A vacuum gripper's box has a lid on top and a suction plate below, with a pump between them. This part is one of the two end walls, and carries the suction plate.

Take depths from the lid's top and widths from the box's middle.

- Lid: depth 0 to 16 mm. Suction plate: 83 to 104 mm. Both end in flat faces 66 mm wide.
- M4 threads in these faces at depths 6 and 98 mm, at widths -16, 0 and 16 mm.
- Thin side walls of 1.5 mm lie on both long sides of the box; their raw edges should be covered.
- Load: half of a 118 N pull, and 2.5 N m that tips the suction plate in the plane of this wall.
- It must come off to reach the pump, and add little to the robot's load.
- 240 a year.

The tipping moment acts in the wall's own plane, where even thin sheet is stiff, so a flat laser-cut piece of 3.04 mm 5052 aluminium does the job at about 60 g.

It is 104 mm high, flush with lid and suction plate. Its width is 66 + 2 x 1.52 = 69 mm, so that it covers the side walls' edges. Corners have a 2 mm radius.

Three 4.5 mm holes along each edge meet the M4 threads. The outer two are 32 mm apart and take the 2.5 N m as 2.5 / 0.032 = 78 N each, little for an M4. With its six screws out, the wall lifts off and the pump is open from the end.

CAD program (FreeCAD, mm):

```python
"""Gripper end. x points down and is 408 at the lid's top, so depth is x - 408; z is the width from the box's middle, and the wall lies against lid and suction plate at y = 68."""

import FreeCAD as App
import Part
from FreeCAD import Vector

Y = Vector(0, 1, 0)
CLEARANCE = {2.5: 2.9, 3: 3.4, 4: 4.5, 4.8: 5.5, 5: 5.5, 6: 6.6, 8: 9, 10: 11, 12: 13.5, 16: 17.5}

GRIPPER_TOP, GRIPPER_BOTTOM, GRIPPER_HALF, GRIPPER_DEPTH = 408, 512, 68, 66
END_T = 3.04
SKIN_T = 1.52
GRIPPER_ROWS = (GRIPPER_TOP + 6, GRIPPER_BOTTOM - 6)
END_BOLTS = [Vector(x, GRIPPER_HALF, z) for x in GRIPPER_ROWS for z in (-16, 0, 16)]


def bolt_holes(m, points):
    return [Part.makeCylinder(CLEARANCE[m] / 2, END_T + 2, p - Y, Y) for p in points]


def gripper_end():
    half = GRIPPER_DEPTH / 2 + SKIN_T
    sheet = Part.makeBox(GRIPPER_BOTTOM - GRIPPER_TOP, END_T, 2 * half, Vector(GRIPPER_TOP, GRIPPER_HALF, -half))
    corners = [e for e in sheet.Edges if e.BoundBox.YLength > END_T / 2]
    return sheet.makeFillet(2, corners).cut(bolt_holes(4, END_BOLTS))


result = gripper_end()
Part.show(result)
```
